- Holds seven signal contacts in the wall of a motor's encoder cover and guides the plug onto them.
- Datum: the face that lies flush with the cover's pad, z = 0, at the contacts' centre.
- Seat in the cover: 5.95 across and 2.4 deep, with a flat toward +y, 2.475 from the middle, over its lowest 1.2; behind it a 4.4 window for the leads.
- Contacts: 0.5 mm pins, one in the middle and six at radius 1.35, the first 30° from x; they stand 2.6 above the face and 1.5 below the seat.
- Plug: a nose 3.9 across with a tab 2.6 wide, out to 2.8 toward -x; its hood has a 6.1 bore.
- An O-ring, 6 x 1, lies round this part in the cover's pad.
- 5 V signals, about 90 °C.
- 100,000 a year.

Seven pins within 3.2 mm leave no room for separate bushes, so the pins press straight into one moulding. PBT-GF30 holds them at 90 °C and insulates more than 5 V needs.

The foot is 5.8 across and fills the seat's 2.4 mm of depth, with 0.15 mm in all for adhesive. A flat, 2.4 from the middle and 1.2 high, lets it in at one angle only, so the slot for the plug's tab always faces -x. The holes are 0.46, which makes the 0.5 mm pins 0.04 tight, with 0.89 mm of plastic between neighbours.

Above the face a collar, 0.85 thick and 2.8 high, stands 0.2 mm above the pins' tips and guards them. Its inside is 4.1, which takes the plug's nose with 0.2 mm of play. A slot 2.8 wide takes the plug's tab and fixes its angle. The rim tapers by 0.4 mm on its outside, where the hood's bore slides over it, and the slot opens by 0.4 mm on each side, so a plug set slightly aside still finds its way.

The model, in CadQuery:

```python
"""Encoder socket. With z = 0 on its face."""

import math

import cadquery as cq

PIN_TIGHT = 0.04  # of all pins in their mouldings; the knurl that holds them isn't drawn
SHROUD_T, SHROUD_KEY, SHROUD_PLAY = 0.85, 2.8, 0.2
SHROUD_LEAD_IN = 0.4
CONTACT_FLOOR = 2.4
ENCODER_SHROUD_D, ENCODER_SHROUD_H, ENCODER_PIN_D, ENCODER_PIN_R = 6, 2.8, 0.5, 1.35
ENCODER_PINS = [
    (0, 0),
    *(
        (ENCODER_PIN_R * math.cos(math.radians(30 + 60 * k)), ENCODER_PIN_R * math.sin(math.radians(30 + 60 * k)))
        for k in range(6)
    ),
]
SOCKET_FLAT = (2.4, 1.2)  # from the middle, and height


def half_section(*corners):
    """The half section of a turned piece, from (diameter, z) corners."""
    return cq.Workplane("XZ").polyline([(d / 2, z) for d, z in corners]).close()


def socket_flat(d):
    """What a flat takes from the foot of the encoder socket, which clocks it in the cover."""
    return (
        cq.Workplane("XY")
        .box(ENCODER_SHROUD_D, ENCODER_SHROUD_D, SOCKET_FLAT[1], centered=(True, False, False))
        .translate((0, d, -CONTACT_FLOOR))
    )


def shroud(d, height):
    """A keyed collar round the contacts, up from z = 0, with lead-ins at its rim and its key slot."""
    outside, rim, key = d - SHROUD_PLAY, height - SHROUD_LEAD_IN, SHROUD_KEY / 2
    collar = half_section(
        (outside - 2 * SHROUD_T, 0),
        (outside, 0),
        (outside, rim),
        (outside - 2 * SHROUD_LEAD_IN, height),
        (outside - 2 * SHROUD_T, height),
    ).revolve(360, (0, 0), (0, 1))
    slot = (
        cq.Workplane("YZ")
        .polyline([
            (-key, 0),
            (key, 0),
            (key, rim),
            (key + SHROUD_LEAD_IN, height),
            (-key - SHROUD_LEAD_IN, height),
            (-key, rim),
        ])
        .close()
        .extrude(-d)
    )
    return collar.cut(slot)


socket = (
    cq.Workplane("XY")
    .circle((ENCODER_SHROUD_D - SHROUD_PLAY) / 2)
    .pushPoints(ENCODER_PINS)
    .circle((ENCODER_PIN_D - PIN_TIGHT) / 2)
    .extrude(-CONTACT_FLOOR)
    .cut(socket_flat(SOCKET_FLAT[0]))
    .union(shroud(ENCODER_SHROUD_D, ENCODER_SHROUD_H))
)

result = socket
```
